The dust filter of a portable air appliance is a woven steel mesh, 123.5 mm square and 0.4 thick. The user must be able to take it off with bare fingers, wash it and put it back any way round. Design what holds it.

It mounts on a fan guard on the rear wall. Measured from the wall, the guard is 122 mm square up to 2.5 mm, then 124 mm square up to 6 mm, where the mesh lies. Its corners have a 6 mm radius, and its outer edge is chamfered by 1.3 mm.

Above, a steel roof juts out over the wall, 72 mm from the guard's centre. Removal should take between 5 and 60 N. Each unit needs one: 4,000 a year.

The guard's 1 mm step invites a snap fit, so I use a square cap moulded in ABS, which is tough enough to flex at every wash. It clears the guard by 0.3 mm a side, and nine panes of 36 mm between 2 mm ribs hold the mesh down.

Each wall has a barb 10 mm long that hooks 0.5 mm under the guard's rim. It slopes 30° for pushing on and 45° for pulling off, so it lets go without a latch. A wall joined to the front along its whole length would be too stiff, so a slot 50 mm long frees its middle to spring.

Two nail notches in every wall, 18 mm long, and equal barbs on all four sides make any orientation work. The outside is about 128 mm square, so about 8 mm stays free under the roof. The pull-off force has to be measured.

The part in CadQuery (millimetres):

```python
"""Filter frame."""

import math

import cadquery as cq

DRAFT = 1
GUARD_SIDE = 124
GUARD_T = 2.5
GUARD_H = 6
GUARD_CORNER = 6
RIB = 2
MESH_T = 0.4
FRAME_WALL, FRAME_PLAY, FRAME_OPENING = 1.6, 0.3, 112
FRAME_UNDER = GUARD_H + MESH_T
BARB_L, BARB, WINDOW_L, WINDOW_W = 10, 0.5, 50, 2.5
PULL_PITCH, PULL_L, PULL_H = 84, 18, 3.2


def frame_windows(length):
    """Slots that free the middle of each wall of the filter frame, so that it springs."""
    height = FRAME_UNDER + FRAME_WALL
    spread = 2 * height * math.tan(math.radians(3))
    window = (
        cq.Workplane("XY", origin=(GUARD_SIDE / 2 + FRAME_PLAY - WINDOW_W / 2, 0, GUARD_T - BARB))
        .rect(WINDOW_W, length)
        .workplane(offset=height)
        .rect(WINDOW_W + spread, length + spread)
        .loft(ruled=True)
    )
    windows = window
    for k in range(1, 4):
        windows = windows.union(window.rotate((0, 0, 0), (0, 0, 1), 90 * k))
    return windows


def frame_pulls():
    """Two notches in each wall, by which finger nails pull the frame off, whichever way round it sits."""
    return (
        cq.Workplane("XY")
        .rarray(GUARD_SIDE, PULL_PITCH, 2, 2)
        .rect(4 * FRAME_WALL, PULL_L)
        .rarray(PULL_PITCH, GUARD_SIDE, 2, 2)
        .rect(PULL_L, 4 * FRAME_WALL)
        .extrude(PULL_H, taper=5)
    )


inner, pane = GUARD_SIDE / 2 + FRAME_PLAY, (FRAME_OPENING + RIB) / 3
tip, crest = GUARD_SIDE / 2 - BARB, GUARD_T - BARB
outer = inner + FRAME_WALL + 0.2

outline = cq.Sketch().rect(2 * outer, 2 * outer).vertices().fillet(GUARD_CORNER + FRAME_WALL)
recess = cq.Sketch().rect(2 * inner, 2 * inner).vertices().fillet(GUARD_CORNER)
panes = (
    cq.Sketch()
    .rarray(pane, pane, 3, 3)
    .rect(pane - RIB, pane - RIB)
    .reset()
    .vertices()
    .fillet(3)
)

base = cq.Workplane("XY").workplane(offset=FRAME_PLAY)
frame = (
    base.placeSketch(outline)
    .extrude(FRAME_UNDER + FRAME_WALL - FRAME_PLAY, taper=DRAFT)
    .cut(base.placeSketch(recess).extrude(FRAME_UNDER - FRAME_PLAY, taper=DRAFT, combine=False))
    .cut(cq.Workplane("XY").workplane(offset=FRAME_UNDER).placeSketch(panes).extrude(FRAME_WALL))
    .cut(frame_windows(WINDOW_L))
    .cut(frame_pulls())
)

# barbs: 30 degrees on, 45 degrees off
barb = (
    cq.Workplane("XZ")
    .polyline([(inner, FRAME_PLAY), (inner + 0.2, crest + inner + 0.2 - tip), (tip, crest), (tip, crest - 0.3)])
    .close()
    .extrude(BARB_L / 2, both=True)
)
for k in range(4):
    frame = frame.union(barb.rotate((0, 0, 0), (0, 0, 1), 90 * k))

result = frame
```
